One pin, two jobs, five in each mower, so 300,000 a year. One carries the rear wheel. Four are the hinge pins of the arms that carry the cutting unit.

Datum: the point on the pin's axis midway between the cheeks. In every place it crosses two cheeks whose outer faces lie 24 mm either side and which are 3.5 mm thick. At the wheel, the cheeks' holes are 5.9 mm and the wheel turns on 6 mm plastic bushes, which close a little when pressed in and wet. At the arms, the cheeks' holes are 5.72 mm and must grip the pin, while the arm's 5.9 mm eyes turn on it.

The arms load it hardest: up to 185 N on each side, centred 6.5 mm from the cheek's middle. It must not creep out, yet must be removable. Wet grass and sap reach the one at the wheel.

A shank of 5.8 mm suits both places: it is tight by 0.08 mm in the arms' cheeks, free by 0.1 mm in the eyes, and still turns freely in 6 mm bushes that have closed. The worst bending is 185 × 6.5 = 1.2 Nm, or about 63 MPa, well within stainless 304.

At 300,000 a year it is cold headed. The head, 10 mm across and 2 mm thick, needs one blow, and a groove 4 mm across is rolled near the other end for a retaining clip. Head and clip lie 48.2 mm apart, which leaves 0.2 mm over the cheeks.

Beyond the cheeks the end is 5 mm thick. It passes the tight holes freely and leads the shank in. With the clip off, the pin slides out of the wheel's fork and can be driven out of the arms' cheeks.

CAD program (build123d, mm):

```python
"""Caster axle."""

import math
from build123d import *

FORK_X = 20.5
FORK_T = 3.5
AXLE_D = 5.8
AXLE_CLIP = (4, 9, 0.7)


def outline(corners):
    """A closed wire through corners (x, y, z, radius)."""
    points, turns = [Vector(c[:3]) for c in corners], []
    for k, p in enumerate(points):
        a, b, r = (points[k - 1] - p).normalized(), (points[(k + 1) % len(points)] - p).normalized(), corners[k][3]
        half = math.acos(max(a.dot(b), -1)) / 2
        turns.append((p + a * (r / math.tan(half)), p + (a + b).normalized() * (r / math.sin(half) - r), p + b * (r / math.tan(half))) if r else (p,))
    edges = []
    for turn, following in zip(turns, turns[1:] + turns[:1]):
        edges += [Edge.make_three_point_arc(*turn)] if len(turn) > 1 else []
        edges.append(Edge.make_line(turn[-1], following[0]))
    return Wire(edges)


def turned(profile, x=0.0, y=0.0, on=Plane.XY):
    """A solid of revolution from its section (r, z) or (r, z, radius)."""
    section = outline([(*on.from_local_coords((x + p[0], y, p[1])), p[2] if len(p) > 2 else 0) for p in profile])
    return Solid.revolve(Face(section), 360, Axis(on.from_local_coords((x, y, 0)), on.z_dir))


def clip_groove(r, z, clip):
    groove, _, t = clip
    return [(r, z), (groove / 2, z), (groove / 2, z + t + 0.05), (r, z + t + 0.05)]


def axle_profile(groove):
    """From the wheel's middle: the head lies on one cheek of the fork, the clip on the other."""
    r, end, out = AXLE_D / 2, 2.5, FORK_X + FORK_T + 0.1
    neck = clip_groove(end, out, AXLE_CLIP) if groove else []
    return [(0, -out - 2), (4.5, -out - 2), (5, -out - 1.5), (5, -out), (r, -out), (r, out - 0.8), (end, out - 0.2), *neck, (end, out + 2.4), (end - 0.5, out + 3), (0, out + 3)]


with BuildPart() as axle:
    add(turned(axle_profile(True)))

result = axle.part
```
